A finger switches a small drone on through this part, which passes the push to a tactile switch inside.

- Datum: top of the switch's 2 mm plunger at rest, z up, on the button's axis.
- Switch: 1.6 N, 0.25 mm of travel.
- Shell above: a 6.4 mm hole through a floor from z 1.9 to 3.3, at the bottom of a round well. The surface round the well is at about z 8.4.
- A self-adhesive foam ring, 6.4 × 8.4 mm and 1 mm thick, goes between the shell's underside and the button, squeezed to 0.7 mm. It holds the button without pressing the switch.
- The button must not fall out, and must not be pressed by a bag's lining.
- Outdoors, dry. 30,000 a year.

It is a small turned shape with a flange, moulded in ABS and parted at that flange.

The stem is 6 mm across, which leaves 0.2 mm all round in the hole. Its top stands at z 5.8: 2.5 mm above the well's floor, where a fingertip finds it, yet more than 2 mm below the surrounding surface, where a bag's lining does not.

An 8.4 mm flange with its top at z 1.2 sits under the shell. That leaves 0.7 mm for the foam ring, and the flange can't pass the hole. A central pin, 1.8 mm thick, reaches down to z 0 and meets the plunger.

The space round the pin is cored, so the stem's wall stays near 1 mm and its top at 1.2 mm. The pin itself is solid and 1.9 mm thick where it meets that top, while about 0.7 mm, 60% of the top, is the most that leaves no mark. As drawn, the visible top will therefore sink a little in the middle. Before the mould is cut, the pin must become a cross of two 0.7 mm ribs, still 1.8 mm across.

CAD program (CadQuery, mm):

```python
"""Power button. Heights are the drone's own: z 57.7 here is the brief's z 0."""

import cadquery as cq

BUTTON_D = 6
WELL_FLOOR, BUTTON_TOP = 61, 63.5
BUTTON_FOAM = 0.7
BUTTON_FLANGE = WELL_FLOOR - 1.4 - BUTTON_FOAM

top, flange, r = BUTTON_TOP, BUTTON_FLANGE, BUTTON_D / 2
button = (  # cored round its central pin
    cq.Workplane("XZ")
    .polyline([(0, flange - 1.2), (0.9, flange - 1.2), (0.96, top - 1.2), (r - 1.1, top - 1.2), (r - 1, flange - 1), (4.2, flange - 1), (4.2, flange),
               (r, flange), (r - 0.06, top - 0.5), (r - 0.56, top), (0, top)])
    .close()
    .revolve(360, (0, 0, 0), (0, 1, 0))
)

result = button
```
